This part gathers the torque of three planet gears and hands it to a wearable robot's joint. Heights count from the actuator's mounting face, positive toward the motor.

It runs in a bearing of 40 mm bore that lies from 1 to 8 mm; the inner ring is 44.2 mm outside. The planets turn on 4 mm m6 pins on a 27 mm circle, and start at 9 mm. A cage ties the pins' far ends, and is held by three M3 screws on a 33 mm circle, midway between the pins. The sun gear's pilot runs in a 4 x 9 x 4 bearing on the axis.

The joint's adapter bears at -1 mm. It slips over the 40 mm diameter up to the bearing, has six M4 screws on a 28 mm circle, 30 degrees off the pins, and 4.1 mm dowel holes in line with the pins.

Torque is 15 N m, and perhaps 78 N m in a rare crash into the end stop. It lives in grease. Forty a year.

At 15 N m each pin pushes with 15,000/(3 x 13.5) = 370 N, and in a crash with 1.9 kN. Over 9.8 mm of a 4 mm hole that is about 49 MPa on average, which 7075-T6 stands at little weight.

The body is a turned disc from -1 to 8.8 mm, 0.2 mm short of the planets. Its journal is 0.01 mm tight in the bearing. A 43 mm collar behind it stops the inner ring, and stays inside that ring's 44.2 mm. The journal is turned first; the seat for the sun's bearing then follows from a collet on it, so the two run true.

All holes go in at one set-up. The pin holes are 3.97 mm and run right through, so the pins can be pressed until they stand out of the face and serve as the adapter's dowels. That saves separate dowels, and 3 mm of metal still remain between pin and M4 holes.

The part in CadQuery (millimetres):

```python
"""Planet carrier. The output. Its three planet pins are pressed through onto an anvil, and so stand out of its face as dowels."""

import math
import cadquery as cq

OUTPUT_Z = -1
OUTPUT_R, OUTPUT_COUNT = 14, 6  # M4
EDGE = 0.4  # lead-in chamfers
MAIN_FIT, FRONT_FIT = (0.01, 0.03), (0, 0.01)  # bearings' interference, inside and outside; all seats in aluminium take retaining compound too
FLANGE_Z = 1
MAIN_BEARING, FRONT_BEARING = (40, 52, 7), (4, 9, 4)  # bore, outside, width
GEAR_Z = FLANGE_Z + MAIN_BEARING[2]  # behind the output bearing
MODULE = 0.5
SUN_TEETH = 12
PLANET_TEETH = 42
PLANETS = 3
PLANET_R = MODULE * (SUN_TEETH + PLANET_TEETH) / 2
CARRIER_Z, CARRIER_COLLAR_R, SUN_RELIEF_R = 8.8, 21.5, 3.7
FRONT_SEAT_R = (FRONT_BEARING[1] - FRONT_FIT[1]) / 2
PIN_SEAT_D = 3.97
POST_R = 16.5


def sin(degrees):
    return math.sin(math.radians(degrees))


def cos(degrees):
    return math.cos(math.radians(degrees))


def polar(radius, degrees):
    return radius * cos(degrees), radius * sin(degrees)


def circle_of(radius, count, start=0):
    return [polar(radius, start + 360 * k / count) for k in range(count)]


PIN_HOLES = circle_of(PLANET_R, PLANETS)
POST_HOLES = circle_of(POST_R, PLANETS, 60)
OUTPUT_HOLES = circle_of(OUTPUT_R, OUTPUT_COUNT, 30)


def turned(profile):
    """A body of revolution about z from (radius, z) corners."""
    return cq.Workplane("XZ").polyline(profile).close().revolve(360, (0, 0), (0, 1))


def shaft_end(radius, z, way=1):
    """Corners of a chamfered end, which faces up or down as way says."""
    return [(radius - EDGE, z), (radius, z - way * EDGE)]


def bore_mouth(radius, z, way=1):
    return [(radius + EDGE, z), (radius, z - way * EDGE)]


FRONT_Z = CARRIER_Z - FRONT_BEARING[2]
CARRIER_R = (MAIN_BEARING[0] + MAIN_FIT[0]) / 2
CARRIER_OUTSIDE = [*shaft_end(CARRIER_R, OUTPUT_Z, -1), (CARRIER_R, GEAR_Z), (CARRIER_COLLAR_R, GEAR_Z), (CARRIER_COLLAR_R, CARRIER_Z)]
CARRIER_INSIDE = [*bore_mouth(FRONT_SEAT_R, CARRIER_Z), (FRONT_SEAT_R, FRONT_Z), (SUN_RELIEF_R, FRONT_Z)]

carrier = turned([*CARRIER_OUTSIDE, *CARRIER_INSIDE, (SUN_RELIEF_R, OUTPUT_Z)])
top = cq.Workplane("XY", origin=(0, 0, CARRIER_Z))
for holes, d in ((OUTPUT_HOLES, 4), (PIN_HOLES, PIN_SEAT_D), (POST_HOLES, 3)):
    carrier = carrier.copyWorkplane(top).pushPoints(holes).hole(d)

result = carrier
```
